Two of these plates form the fork in which a scissor arm's lower end turns.

From the pin's axis: the pin is 16 mm. The arm's round end is 50 across and, with its bearing flanges, 34 wide; it swings through 38 degrees. A steel cross tube lies behind it. The tube's front face is 44 from the pin and 50 high, with its middle 1 above the pin. The fork has to stand on that face. The lid of the machine is 27 below the pin.

The lift's cylinder, at its full 8 kN, drives the arm straight towards the tube with 3.9 kN at each fork. The forks are welded up in line by hand, so the pin needs some play in them. Rain and mud; 240 plates a year.

The load runs along the plate into the tube, so a plain flat lug is enough and hardly bends. Laser-cut 6 mm S235 welds to the tube without preparation. At 2 kN a plate, the pin presses on its hole with 2,000 / (16 x 6) = 21 MPa.

The shape is a 22 mm radius round the pin that runs straight back to a 44 mm foot. The foot stays within the tube's 50 mm height and is welded along both sides. Below, the round end clears the lid by 5 mm. With the foot 44 from the pin, the arm's 25 mm radius passes the tube with 19 to spare.

The hole is 16.3, a little loose, so that the pin still passes when two hand-welded plates are not quite in line. The arm turns on its own bearings and not on this hole, which can stay as cut.

The model, in CadQuery:

```python
"""Base lug."""

import cadquery as cq

FRAME_TUBE = (30, 50, 2, 3)
LIFT_Y = 780
PIVOT_Y = -706
LUG_HOLE = 16.3
LUG_T = 6
LUG_R = 22
BASE_LUG_REACH = LIFT_Y - FRAME_TUBE[0] + PIVOT_Y

reach = BASE_LUG_REACH
radius = LUG_R
hole = LUG_HOLE

plate = (
    cq.Workplane("XY")
    .moveTo(0, -radius)
    .threePointArc((radius, 0), (0, radius))
    .lineTo(-reach, radius)
    .lineTo(-reach, -radius)
    .close()
    .extrude(LUG_T / 2, both=True)
    .faces(">Z")
    .workplane(origin=(0, 0, 0))
    .hole(hole)
)

result = plate
```
